A foot treadle tells a tow tractor that its driver is aboard. It needs a stop to come down on. Datum: the top of the steel floor plate, on the centre line, level with the treadle's two springs.

- Springs: 24 mm across, 1.6 mm wire, 2.5 active coils, closed ends. They stand on the plate 120 mm left and right, and must stay in place.
- Treadle: steel underside 18 mm up, hinge 485 mm behind the springs, front edge 22 mm ahead of them.
- Proximity sensor: top 9 mm up, body from 28 mm behind the springs. It senses 40 mm behind them, and wants 1.5 to 2.5 mm of air when the treadle is down.
- A cable passes 168 mm to the right.

The driver may put 1,000 N on the treadle's front edge. Expect water and grit. We need 120 a year.

The stop's height sets the sensor's gap, so I start there. A bar 40 mm wide, centred on the springs, is met at its front edge, 505 mm from the hinge. At 10 mm high it lets the treadle drop 8 mm there, and 8 × 445 / 505 = 7 mm at the sensor. That leaves 18 − 7 − 9 = 2 mm, mid-window.

The same bar keeps the springs in place: two through holes of 25 mm, 240 mm apart, give them 0.5 mm all round. Closed flat, a spring whose ends aren't ground is about (4.5 + 1) × 1.6 = 9 mm high, so the bar takes the driver's weight before the coils do.

It is 300 mm long. That leaves 17.5 mm of steel beyond each hole and 18 mm to the cable; the rear edge stays 8 mm from the sensor. Flat bar of S235 comes in this section, so it is only sawn and drilled, then welded down and painted.

Water and grit must get out as well. Welded to a plain floor plate, each hole would be a cup 10 mm deep round its spring, and if the springs rust through or jam, the treadle stays down and reports a driver who has stepped off. So I'm asking the floor plate's designer for two 12 mm drains through the plate, 120 mm left and right of the datum, at the middle of each hole. A spring is 24 − 2 × 1.6 = 20.8 mm wide inside, so it still stands on steel.

The model, in FreeCAD:

```python
"""Rest bar. Stop and spring pockets under the treadle."""

import FreeCAD as App
import Part
from FreeCAD import Vector

SIDES = (1, -1)  # left, right
REST_BAR = (300, 40, 10)
TREADLE_SPRING_X = 120
SPRING_POCKET = 25  # each needs a 12 mm drain under it, through the floor plate

length, width, height = REST_BAR
bar = Part.makeBox(length, width, height, Vector(-length / 2, -width / 2, 0))
pockets = [
    Part.makeCylinder(SPRING_POCKET / 2, height + 2, Vector(s * TREADLE_SPRING_X, 0, -1))
    for s in SIDES
]

result = bar.cut(pockets)
Part.show(result)
```
